A motor leaves the factory with its cable port empty, and this piece keeps dust and splash out until the robot's cable gland takes its place. The port is an oval recess of 68 by 46 mm, about 2 mm deep. From its floor a round hole of 32.5 mm goes through to the inside, and the first 3.2 mm are widened to 35.2 mm for an O-ring of 32 by 2 mm. Two M5 threads in the floor, 26 mm either side of the centre, belong to the gland and stay unused until then. The fitter must be able to push the closure out from inside with a thumb. 1,500 are needed a year.

The O-ring is already there for the gland, so I let it do both jobs: seal the cap and hold it. A 32 mm skirt leaves 1.6 mm for the 2 mm cord, a 20% squeeze. There are no snaps or screws, and a thumb can push the cap out.

The skirt keeps its full diameter for 3.2 mm, as deep as the ring's seat, then tapers to 30.8 mm at 6 mm so that it enters the ring without cutting it. A 2 mm oval plate with 0.2 mm of play all round fills the recess and covers the threads.

Injection moulding in PBT-GF30 gives a stiff, stable skirt in one shot. The mould parts at the plate's underside. The sprue sits under the middle, where a 6 mm stub, cut level with the skirt, would touch nothing in the motor. But the thumb pushes just there: the 13 mm between such a stub and the skirt is too narrow for it, so it would bear on a cut, glass-filled end of 2.3 mm. The stub is therefore cut down to 0.5 mm at most and its edge rounded by 0.3 mm, so that the thumb bears on the plate.

The part in CadQuery (millimetres):

```python
"""Port cap. The O-ring alone holds its skirt, so that a thumb pushes it out from inside."""

import math
import cadquery as cq

DRAFT = 1  # degrees
BREAK = 0.3
MOULD_FILLET = 0.6
PORT_W = 68
PORT_L = 46
PORT_END_R = 18
PORT_RING_D = 32
CAP_T, CAP_PLAY = 2, 0.2
CAP_SKIRT_L, CAP_SKIRT_T, CAP_LEAD = 6, 1.6, (0.6, 2.8)
CAP_SPRUE_D, CAP_SPRUE_L = 2.5, 0.5  # the sprue's stub under the middle, cut so short that the thumb bears on the plate


def half_section(outline):
    """The face to revolve."""
    return cq.Workplane("XZ").polyline([(d / 2, z) for d, z in outline]).close()


def opened(d, depth, angle=DRAFT):
    """A diameter after depth of draft."""
    return d + 2 * depth * math.tan(math.radians(angle))


def port_section(inset):
    """The cable port's oval of four arcs."""
    end, half = PORT_W / 2 - PORT_END_R, PORT_L / 2
    side_r = (end**2 + half**2 - PORT_END_R**2) / (2 * (half - PORT_END_R))
    r = PORT_END_R - inset
    share = r / math.hypot(end, side_r - half)
    x, y = end + end * share, (side_r - half) * share
    return (
        cq.Workplane("XY")
        .moveTo(x, -y)
        .threePointArc((end + r, 0), (x, y))
        .threePointArc((0, half - inset), (-x, y))
        .threePointArc((-end - r, 0), (-x, -y))
        .threePointArc((0, inset - half), (x, -y))
        .close()
    )


def sprue(length):
    """The stub of the cap's sprue, which narrows away from its plate; the cut end's edge is rounded for the thumb."""
    return (
        half_section([(0, 0), (CAP_SPRUE_D, 0), (opened(CAP_SPRUE_D, -length), -length), (0, -length)])
        .revolve(360, (0, 0, 0), (0, 1, 0))
        .faces("<Z")
        .edges()
        .fillet(BREAK)
    )


inside = PORT_RING_D - 2 * CAP_SKIRT_T
skirt = half_section([
    (inside, 0),
    (PORT_RING_D, 0),
    (PORT_RING_D, CAP_LEAD[1] - CAP_SKIRT_L),
    (PORT_RING_D - 2 * CAP_LEAD[0], -CAP_SKIRT_L),
    (opened(inside, CAP_SKIRT_L), -CAP_SKIRT_L),
]).revolve(360, (0, 0, 0), (0, 1, 0))

result = (
    port_section(CAP_PLAY)
    .extrude(CAP_T)
    .faces(">Z")
    .edges()
    .chamfer(BREAK)
    .union(skirt)
    .edges(cq.selectors.RadiusNthSelector(0))
    .fillet(MOULD_FILLET)  # the skirt's root
    .union(sprue(CAP_SPRUE_L))
)
```
